- Connects a lead screw's nut to the slide plate that carries a cutting torch up and down.
- Datum: the screw's axis; forward is toward the slide plate.
- Nut: brass, body 10.2 mm across and 10 mm long, with a flange 22 mm across on top and four holes for M3 on a 16 mm circle.
- Slide plate: rear face 35 mm forward; two M4 screws come through it, 12 mm apart and level.
- Room: guide blocks on both sides leave 26 mm between them. A fixed wall stands 13 mm behind the axis.
- Force along the screw: 250 N lasting, 600 N at rest, either way.
- Some grit. 60 a year.

The room decides the plan: 24 mm wide leaves 1 mm beside each guide block, and a back edge 11 mm behind the axis supports the whole 22 mm flange with 2 mm to the wall. The front runs to the slide plate, so the block is 46 mm long.

It is milled from aluminium 6061 bar. The nut drops into a 10.4 mm bore, with play enough to find the screw's line before its M3 screws are tightened.

The height of 16 mm comes from the overhang. 600 N at 35 mm is 21 N m, and the two M4 screws at mid-height resist it over 8 mm: 1.3 kN each. Threads 12 mm deep carry that in aluminium; a lower block would raise the pull in proportion. The block itself bends with 21,000 / (24 × 16² / 6) = 21 MPa.

The part in build123d (millimetres):

```python
"""Nut block."""

import math
from build123d import *

PLATE = 9.53  # aluminium plate
PITCH = {2: 0.4, 3: 0.5, 4: 0.7, 5: 0.8, 6: 1, 8: 1.25, 12: 1.75}  # ISO coarse threads
CELL = 40
SMALL_CELL = 20
BLOCK_H = 28
GANTRY_X = 50  # any value does: it cancels out of NUT_REACH
BEAM_FACE = GANTRY_X + 2 * CELL
CARRIAGE_X = BEAM_FACE + BLOCK_H
Z_BODY_X = CARRIAGE_X + PLATE
SCREW_X = 33
NUT_D = 10.2
NUT_FLANGE = 22
NUT_PCD = 16
NUT_BLOCK_W = 24
NUT_BLOCK_H = 16
NUT_BLOCK_SCREWS = 12
SLIDE_X = Z_BODY_X + 2 * SMALL_CELL + BLOCK_H
EX, EY, EZ = Vector(1, 0, 0), Vector(0, 1, 0), Vector(0, 0, 1)
DOWN = (Align.CENTER, Align.CENTER, Align.MAX)


def spot(origin, z=EZ, x=None):
    """A place whose z axis points along z, and its x axis along x."""
    z = Vector(z)
    return Plane(origin=Vector(origin), z_dir=z, x_dir=Vector(x) if x else (EY if abs(z.X) > 0.5 else EX)).location


def row(count, pitch):
    return [(k - (count - 1) / 2) * pitch for k in range(count)]


def polar(radius, angles):
    return [(radius * math.cos(math.radians(a)), radius * math.sin(math.radians(a))) for a in angles]


def outline(points, radius=0):
    """A polygon with rounded corners; a point's third number is a radius of its own."""
    face = Face(Wire.make_polygon([(p[0], p[1], 0) for p in points]))
    for p in points:
        if r := p[2] if len(p) > 2 else radius:
            face = face.fillet_2d(r, [min(face.vertices(), key=lambda v: math.dist(tuple(v)[:2], p[:2]))])
    return face if face.normal_at().Z > 0 else -face


def bore(points, d, depth=PLATE, top=PLATE):
    """Holes down from the height top; a point may be a Location instead."""
    with Locations(*[p if isinstance(p, Location) else Location((*p, top)) for p in points]):
        Cylinder(d / 2, depth, align=DOWN, mode=Mode.SUBTRACT)


def tapped(points, size, depth, top=PLATE):
    """Blind threads, drilled three pitches deeper."""
    bore(points, size, depth, top)
    bore(points, round(size - PITCH[size], 1), depth + 3 * PITCH[size], top)


NUT_HOLES = polar(NUT_PCD / 2, (45, 135, 225, 315))
NUT_REACH = SLIDE_X - Z_BODY_X - SCREW_X

w = NUT_BLOCK_W / 2
with BuildPart() as piece:
    extrude(outline([(-NUT_FLANGE / 2, -w), (NUT_REACH, -w, 1), (NUT_REACH, w, 1), (-NUT_FLANGE / 2, w)], 3), amount=NUT_BLOCK_H, dir=EZ)
    bore([(0, 0)], NUT_D + 0.2, NUT_BLOCK_H, NUT_BLOCK_H)
    tapped(NUT_HOLES, 3, 8, NUT_BLOCK_H)
    tapped([spot((NUT_REACH, y, NUT_BLOCK_H / 2), EX) for y in row(2, NUT_BLOCK_SCREWS)], 4, 12)

result = piece.part
```
